The interrupter in each breaker tank is fixed at the front, which takes all thrust. At the rear it needs support that lets it grow lengthwise as it warms. Please design that support, for 600 tanks a year.

Zero is the floor of the recess in the tank's rear end:

- **Tank:** the recess is 280 mm across and 20 mm deep, with two M10 threads on a 252 circle. Forward of its floor, the tank's mouth is 224 mm across.
- **Interrupter:** ends in an epoxy insulator with a rim 180 mm across. The rim runs from 18 mm in front of the floor to 4 mm behind it.
- **Rear cover:** closes flat over the recess, so nothing may stand out of it.
- **Rupture disc:** in that cover, 64 mm across. If an internal fault raises the pressure to 1.2 MPa, the tank's gas must reach it past this part without being throttled.

It carries its share of the interrupter's weight, in dry SF6.

The support is a ring in which the insulator slides, so I turn it from aluminium 6061-T6 and mill the gas ways afterwards.

**Bore 180.2 mm.** This gives the rim 0.2 mm of play: free to slide, but held to centre. A bevel at the front leads it in.

**Collar.** Only 4 mm of the rim reaches behind the recess's floor, which is too little to guide it. A collar 210 mm across therefore extends 20 mm forward into the tank's mouth and supports nearly the whole rim.

**Gas ways.** Six 36 mm cuts on a 188 circle break into the bore. Outside the insulator they leave about 4,030 mm², which is 1.25 times the disc's 3,217 mm². Between them stay six lands, each about 60 mm wide, to carry the insulator.

**Flush face.** The plate is 19.5 mm thick in a 20 mm recess, and its two screw heads are sunk, so the cover closes without touching it.

The model, in build123d:

```python
"""Guide plate. The rear insulator slides in it as the interrupter warms."""

from math import acos, sin, tan
from build123d import *

SEAT_R = 140
SEAT_DEEP = 20
SEAT_CIRCLE = 126
SEAT_SCREWS = {-1: 4, 1: 2}  # the front plate takes the thrust, the rear one only lies in its seat
INSULATOR_R = 90
SCALLOPS, SCALLOP, SCALLOP_CIRCLE = 6, 36, 94  # gas ways to the rupture disc, 1.25 times its area
HERE = Pos()
CUT = Mode.SUBTRACT


def corner_arc(before, corner, after):
    """Start, middle and end of a corner's radius; a chamfer is two points, and a sharp corner one."""
    p = Vector(*corner[:2])
    if len(corner) < 3:
        return [p]
    a, b = (Vector(*before[:2]) - p).normalized(), (Vector(*after[:2]) - p).normalized()
    half, r = acos(a.dot(b)) / 2, corner[2]
    if r < 0:
        return [p - a * r, p - b * r]
    return [p + a * (r / tan(half)), p + (a + b).normalized() * (r / sin(half) - r), p + b * (r / tan(half))]


def outline(points, plane=Plane.XY):
    """A closed sketch through corners (u, v), (u, v, radius) or (u, v, -chamfer)."""
    if sum(a[0] * b[1] - b[0] * a[1] for a, b in zip(points, [*points[1:], points[0]])) < 0:
        points = points[::-1]
    arcs = [corner_arc(points[k - 2], points[k - 1], points[k]) for k in range(len(points))]
    edges = []
    for arc, following in zip(arcs, [*arcs[1:], arcs[0]]):
        edges += [Edge.make_three_point_arc(*arc)] if len(arc) == 3 else [Edge.make_line(*arc)] if len(arc) == 2 else []
        edges += [Edge.make_line(arc[-1], following[0])] if (arc[-1] - following[0]).length > 1e-6 else []
    with BuildSketch(plane) as sketch:
        add(Face(Wire(edges)))
    return sketch.sketch


def circle(n, r, start=0, z=0, on=HERE):
    """n places evenly on a bolt circle."""
    return [on * Rot(0, 0, start + 360 * k / n) * Pos(r, 0, z) for k in range(n)]


def turn(points, on=HERE, mode=Mode.ADD):
    """Revolves a section of (r, z) corners about the z of a place."""
    revolve(on * outline(points, Plane.XZ), Axis.Z.located(on), mode=mode)


def boss(d, z0, z1, places=(HERE,), mode=Mode.ADD):
    with Locations(*[p * Pos(0, 0, (z0 + z1) / 2) for p in places]):
        Cylinder(d / 2, abs(z1 - z0), mode=mode)


def drill(d, z0, z1, places=(HERE,)):
    boss(d, z0, z1, places, CUT)


def end_plate_holes(end):
    drill(11, 0, SEAT_DEEP, circle(SEAT_SCREWS[end], SEAT_CIRCLE))
    drill(18, SEAT_DEEP - 11, SEAT_DEEP, circle(SEAT_SCREWS[end], SEAT_CIRCLE))


with BuildPart() as piece:
    turn([(INSULATOR_R + 0.1, -17), (INSULATOR_R + 2, -20), (105, -20, -4), (105, 0), (SEAT_R - 0.1, 0), (SEAT_R - 0.1, SEAT_DEEP - 0.5), (INSULATOR_R + 0.1, SEAT_DEEP - 0.5)])
    end_plate_holes(1)
    drill(SCALLOP, -20, SEAT_DEEP, circle(SCALLOPS, SCALLOP_CIRCLE, 180 / SCALLOPS))

result = piece.part
```
